A mower trims along walls with a small cutter on its right side. This arm holds the cutter's motor and outer guard.

Datum: x outward from the middle, y ahead of the rear axle, z above the ground, in mm.
- Chassis: four bosses facing down at z 109, x 140 and 170, y 178 and 258, for 4.2 mm screws. A shelf lies above at z 135, with ribs down to z 127 at y 232 and 268. The chassis wall stands at x 124.
- Motor: 42 x 48, axis at (152, 226), face at z 73 with its edge rounded by 1, pilot 16, three M3 threads on a 13 radius. Its 4 mm lead leaves toward the rear at x 155, z 116.
- Blades: 49 radius, z 54. Shield them behind; grass enters from the front.
- Guard: bears at x 206, with four 3.5 mm screws at y 124, 146, 280, 310, z 82.
- Foot rod: 5 mm threaded ends at y 270 and 316, z 43.
- The side skirt leaves y 162.5 to 269.5 open below z 110. Elsewhere it and the bumper reach out to x 198.

Turning into a wall presses 140 N on the guard at z 54. Wet grass. 30,000 a year.

The wall's push decides the strength: 140 N x 55 mm = 7.7 N m at the roof. A roof 104 mm long and 3 mm thick takes that at 49 MPa even without its end walls. Glass-filled nylon bears this wet, so the arm is one moulding.

The roof screws up against the four bosses. The two rows are 30 mm apart, so each loaded screw pulls with about 130 N.

A cup hangs from the roof with its floor at z 70 to 73 and takes the motor from above. A drain hole empties it, and a collar with a notch for the lead surrounds the motor's top.

The outer plate is 2.4 to 3.2 mm thick and passes the blade tips at about 2.4 mm, which keeps the uncut strip narrow. It carries the guard and the foot rod.

The rear wall reaches z 49, 5 mm under the blades. The front one stops at z 60, so the grass comes in under it.

CAD program (build123d, mm):

```python
"""Edge arm. Its rear wall reaches 5 mm under the blades; the grass comes in under the front one.
The brief's x and y are both negative here: -x points outward, -y ahead."""

import math
from build123d import *

SIDE, FRONT = Plane.YZ, Plane.XZ  # outlines in (y, z) grow along +x; outlines in (x, z) grow toward the nose
WALL = 2.5
CHASSIS_WALL = 3
DRAFT = 1
LEAST_DRAFT = 0.6
HOLE = 3.9
BIG_HOLE = 4.5
EDGE_AT = (-152, -226)
EDGE_FLOOR = 70
ARM_Y = (-268, -164)
ARM_Z = 109
ARM_X = (-206, -126)
ARM_HEMS = (60, 49)
ARM_SCREWS = [(x, y) for x in (-140, -170) for y in (-258, -178)]
ARM_DIMPLES = [(-199, y) for y in (-184, -172)]
GUARD_SCREWS = [(y, 82) for y in (-310, -280, -146, -124)]
FOOT_ROD = 5
FOOT_ROD_Y = (-316, -270)
FOOT_ROD_Z = 43


def tan(degrees):
    return math.tan(math.radians(degrees))


def polar(radius, count, start=0, at=(0, 0)):
    return [(at[0] + radius * math.cos(a), at[1] + radius * math.sin(a)) for a in (math.radians(start + k * 360 / count) for k in range(count))]


def oblong(width, length, radius=0, at=(0, 0)):
    return [(at[0] + s * width / 2, at[1] + k * length / 2, radius) for s, k in ((1, -1), (1, 1), (-1, 1), (-1, -1))]


def span(x0, x1, y0, y1, radius=0):
    return oblong(abs(x1 - x0), abs(y1 - y0), radius, ((x0 + x1) / 2, (y0 + y1) / 2))


def outline(corners, inset=0.0, z=0.0):
    """A closed wire through corners (x, y, radius), moved inward by inset."""
    if sum(a[0] * b[1] - b[0] * a[1] for a, b in zip(corners, [*corners[1:], corners[0]])) < 0:
        corners = corners[::-1]
    points, bends = [Vector(c[0], c[1], z) for c in corners], []
    for k, corner in enumerate(corners):
        u, v = (points[k] - points[k - 1]).normalized(), (points[(k + 1) % len(points)] - points[k]).normalized()
        left, turn = Vector(-u.Y - v.Y, u.X + v.X), math.atan2(u.cross(v).Z, u.dot(v))
        p = points[k] + left * (inset / (1 + u.dot(v)))
        r = max(corner[2] - math.copysign(1, turn) * inset, 0.4) if corner[2:] and corner[2] else 0
        reach = r * math.tan(abs(turn) / 2)
        bends.append((p - u * reach, p + left.normalized() * math.copysign(r / math.cos(turn / 2) - r, turn), p + v * reach, r))
    edges = []
    for (a, m, b, r), following in zip(bends, [*bends[1:], bends[0]]):
        if r:
            edges.append(Edge.make_three_point_arc(a, m, b))
        edges.append(Edge.make_line(b, following[0]))
    return Wire(edges)


def block(corners, z0, z1, draft=0.0, inset=0.0):
    """A prism that has the outline at z0 and narrows toward z1 by the draft."""
    face, rise = Face(outline(corners, inset)), (0, 0, abs(z1 - z0))
    solid = Solid.extrude_taper(face, rise, draft) if draft else Solid.extrude(face, rise)
    return Pos(0, 0, z0) * (solid if z1 > z0 else solid.mirror(Plane.XY))


def post(at, d, z0, z1, draft=0.0):
    """A round post or hole from z0 to z1: d across at z1, wider toward z0 by the draft."""
    base, length = Plane((at[0], at[1], z0), z_dir=(0, 0, z1 - z0)), abs(z1 - z0)
    return Solid.make_cone(d / 2 + length * tan(draft), d / 2, length, base) if draft else Solid.make_cylinder(d / 2, length, base)


def rib(a, b, z0, z1, tip=1.8):
    """A drafted rib from a to b that grows from z0 to z1."""
    way = (Vector(*b) - Vector(*a)).normalized()
    side = Vector(-way.Y, way.X) * (tip / 2 + abs(z1 - z0) * tan(LEAST_DRAFT))
    return block([tuple(Vector(*p) + side * s)[:2] for p, s in ((a, -1), (b, -1), (b, 1), (a, 1))], z0, z1, LEAST_DRAFT)


EDGE_FACE = EDGE_FLOOR + CHASSIS_WALL
EDGE_SCREWS = polar(13, 3, 60)
ARM_PLATE = [(-328, 105, 8), (-331, 60, 4), (-325, 36.5, 5), (-148, 36.5, 5), (-134, 55, 4), (-118, 55, 4), (-117, 105, 8)]


def arm_wedge():
    """All that lies outside the drafted inner face of the arm's outer plate."""
    outer = ARM_X[0]
    return FRONT * block([(outer - 40, 30), (outer + 2.3, 30), (outer + 3.17, ARM_Z), (outer - 40, ARM_Z)], 0, 400)


def arm_core():
    """The holes across the arm's outer plate."""
    return [SIDE * post(at, d, ARM_X[0] + 5, ARM_X[0] - 1) for at, d in (*((at, HOLE) for at in GUARD_SCREWS), *(((y, FOOT_ROD_Z), FOOT_ROD + 0.4) for y in FOOT_ROD_Y))]


(outer, inner), (front, rear), under_roof = ARM_X, ARM_Y, ARM_Z - CHASSIS_WALL
tower = oblong(50, 50, 8, EDGE_AT)
with BuildPart() as arm:
    add(SIDE * block(ARM_PLATE, outer, outer + 5))
    add(block(span(outer, outer + 5, front, rear), under_roof - 2, ARM_Z))
    add(arm_wedge(), mode=Mode.INTERSECT)
    add(block(span(outer, inner, front, rear), under_roof, ARM_Z))
    add([rib((outer + 1, y), (inner - 2, y), under_roof + 0.5, hem, 2) for y, hem in zip((front + 2, rear - 2), ARM_HEMS)] + [post(EDGE_AT, 48.4, under_roof + 1, EDGE_FLOOR, DRAFT)])
    add(block(tower, ARM_Z - 1, ARM_Z + 16, DRAFT).cut(block(tower, ARM_Z + 17, ARM_Z, DRAFT, WALL), block(oblong(10, 20, at=(EDGE_AT[0] - 4, EDGE_AT[1] + 26)), ARM_Z + 17, ARM_Z + 2, 3)))
    holes = [post(EDGE_AT, 43, ARM_Z + 1, EDGE_FACE, DRAFT), post(EDGE_AT, 16.2, EDGE_FLOOR - 1, EDGE_FACE + 1), *(post(at, BIG_HOLE, under_roof - 1, ARM_Z + 1) for at in ARM_SCREWS)]
    holes.append(post((EDGE_AT[0] + 20, EDGE_AT[1]), 2.5, EDGE_FLOOR - 1, EDGE_FACE + 1))  # drain
    holes += [post(at, 5, ARM_Z + 1, ARM_Z - 1, 10) for at in ARM_DIMPLES]
    add(holes + [post((EDGE_AT[0] + x, EDGE_AT[1] + y), 3.4, EDGE_FLOOR - 1, EDGE_FACE + 1) for x, y in EDGE_SCREWS] + arm_core(), mode=Mode.SUBTRACT)

result = arm.part
```
